A lithium pack of 3.8 kg, 194 mm long (x), 90 wide (y) and 130 high, stands on a steel deck in the base of an indoor robot and must stay put. The quick stop pulls it along y with 6 N; when the robot is laid down for repair, its full 37 N may act in any direction. Measured from the middle of the pack's footprint, the deck offers four M4 threads at (±114, ±18). A foam pad 4 thick lies on top of the pack. The pack's leads leave one of its long sides, less than 30 mm above the deck, and a technician must be able to lift it out upward. Yearly need: 150.

The threads lie beyond the pack's short ends, so a band over the top is the direct way to hold it. I bend it from 2 mm S235 sheet, 60 wide and 195 between its legs, which leaves 0.5 at each end of the pack. The top stands 133 above the deck: the 4 mm foam is squeezed to 3 and takes up the pack's tolerance.

The legs stop it along x, but along y only friction would. So the top carries two lips, 120 wide and 20 deep, that hang 0.5 clear of the long sides. They end 113 above the deck, over the leads. With 37 N at a lip's tip, its 120 x 2 root sees 37 x 20 / 80 = 9 MPa.

The feet have 4.5 holes for the M4 screws. Four screws out, and band and pack lift away. The sheet is laser cut, its feet are bent first, and it is zinc plated.

The part in CadQuery (millimetres):

```python
"""Battery strap. Two lips keep the pack from sliding out past its long sides."""

import cadquery as cq

CLEARANCE = {2.5: 2.9, 3: 3.4, 4: 4.5, 5: 5.5, 6: 6.6, 8: 9, 10: 11}  # ISO 273, medium
SHEET = 2  # this strap's
BATTERY = (194, 90, 130)
PAD_GAP = 3
STRAP_W, STRAP_SCREWS, STRAP_LIP = 60, (114, 18), (120, 20)


def symmetric(half):
    """A closed outline from its right half."""
    return half + [(-x, z) for x, z in half[::-1]]


def bend(sheet, inner, outer):
    """Rounds the sharp folds of a sheet to an inside radius of its thickness."""
    for points, radius in ((inner, SHEET), (outer, 2 * SHEET)):
        edges = [sheet.edges(cq.selectors.NearestToPointSelector(p)).val() for p in points]
        sheet = sheet.newObject(edges).fillet(radius)
    return sheet


def hat(inside, height, reach, width):
    """A strap with two feet on z = 0, open below."""
    near, far, top = inside / 2, inside / 2 + SHEET, height + SHEET
    half = [(near, height), (near, 0), (reach, 0), (reach, SHEET), (far, SHEET), (far, top)]
    strap = cq.Workplane("XZ").polyline(symmetric(half)).close().extrude(width / 2, both=True)
    strap = bend(
        strap,
        [(side * x, 0, z) for side in (1, -1) for x, z in ((near, height), (far, SHEET))],
        [(side * x, 0, z) for side in (1, -1) for x, z in ((far, top), (near, 0))],
    )
    return strap.edges("|Z and (<X or >X)").fillet(4)


def lips(inside, height, width, drop):
    """A level plate with a lip bent down along each long side."""
    near, far, top = inside / 2, inside / 2 + SHEET, height + SHEET
    half = [(near, height), (near, height - drop), (far, height - drop), (far, top)]
    plate = cq.Workplane("YZ").polyline(symmetric(half)).close().extrude(width / 2, both=True)
    plate = bend(
        plate,
        [(0, side * near, height) for side in (1, -1)],
        [(0, side * far, top) for side in (1, -1)],
    )
    return plate.edges("|Y and <Z").fillet(3)


height = BATTERY[2] + PAD_GAP
strap = hat(BATTERY[0] + 1, height, STRAP_SCREWS[0] + 8, STRAP_W)
strap = strap.union(lips(BATTERY[1] + 1, height, *STRAP_LIP))

result = (
    strap.copyWorkplane(cq.Workplane("XY", origin=(0, 0, SHEET)))
    .rarray(2 * STRAP_SCREWS[0], 2 * STRAP_SCREWS[1], 2, 2)
    .hole(CLEARANCE[4])
)
```
